- Closes the inner and front faces of a hollow column between a robot's base and its bridge.
- Datum: the column's inner front corner, seen from above.
- Side wall's inner face: 31.5 mm outward. Rear wall's inner face: 116.5 mm back.
- Below, a sheet deck 1.5 mm thick, notched round the column; above, the bridge's floor, 224 mm over the deck's top.
- Inside stands a structural upright, its faces 8.5 mm from the inner side and 11 mm from the front. Cables up to 4.5 mm thick climb beside it.
- It closes the shell without gaps and shows. A moving table passes 57 mm away.
- No load but knocks.
- 600 a year, for left and right.

Two faces that meet at a visible corner are best folded from one sheet: the corner is then round, and the weld seams lie at the walls. I use 1.5 mm DC01, which leaves 7 mm beside the upright, enough for the 4.5 mm cables.

The legs measure 31.5 and 116.5 mm, so they butt against the inner faces of the side and rear walls. The height is 225.5 mm: the 224 mm of free height plus the deck's thickness, so the lower end stands in the deck's notch and can be welded flush. Inside the fold the radius is 1.5 mm. There are no holes and both ends are alike, so the same piece, turned over, serves the other column. It is powder coated with the welded shell.

The part in build123d (millimetres):

```python
"""Column liner."""

import math
from build123d import *

SHELL_T = 1.5
BEND_R = 1.5
DECK = 147
COLUMN_W = 33
COLUMN_D = 118
BEAM_LOW = 371


def corners_at(sketch, points):
    return [v for v in sketch.vertices() if any(math.dist((v.X, v.Y), tuple(p)[:2]) < 0.01 for p in points)]


def folded(plane, t, *corners):
    """Section of a sheet with square bends; the corners run anticlockwise along its outside."""
    outer = [Vector(p) for p in corners]
    steps = [Vector(0, 0, t).cross((b - a).normalized()) for a, b in zip(outer, outer[1:])]
    inner = [p + a + b for p, a, b in zip(outer, [Vector(), *steps], [*steps, Vector()])]
    with BuildSketch(plane) as sketch:
        Polygon(*outer, *inner[::-1], align=None)
        fillet(corners_at(sketch, outer[1:-1]), max(BEND_R, t) + t)
        fillet(corners_at(sketch, inner[1:-1]), max(BEND_R, t))
    return sketch.sketch


with BuildPart() as liner:
    extrude(folded(Plane.XY, SHELL_T, (COLUMN_W - SHELL_T, 0), (0, 0), (0, SHELL_T - COLUMN_D)), (BEAM_LOW - DECK + SHELL_T) / 2, both=True)

result = liner.part
```
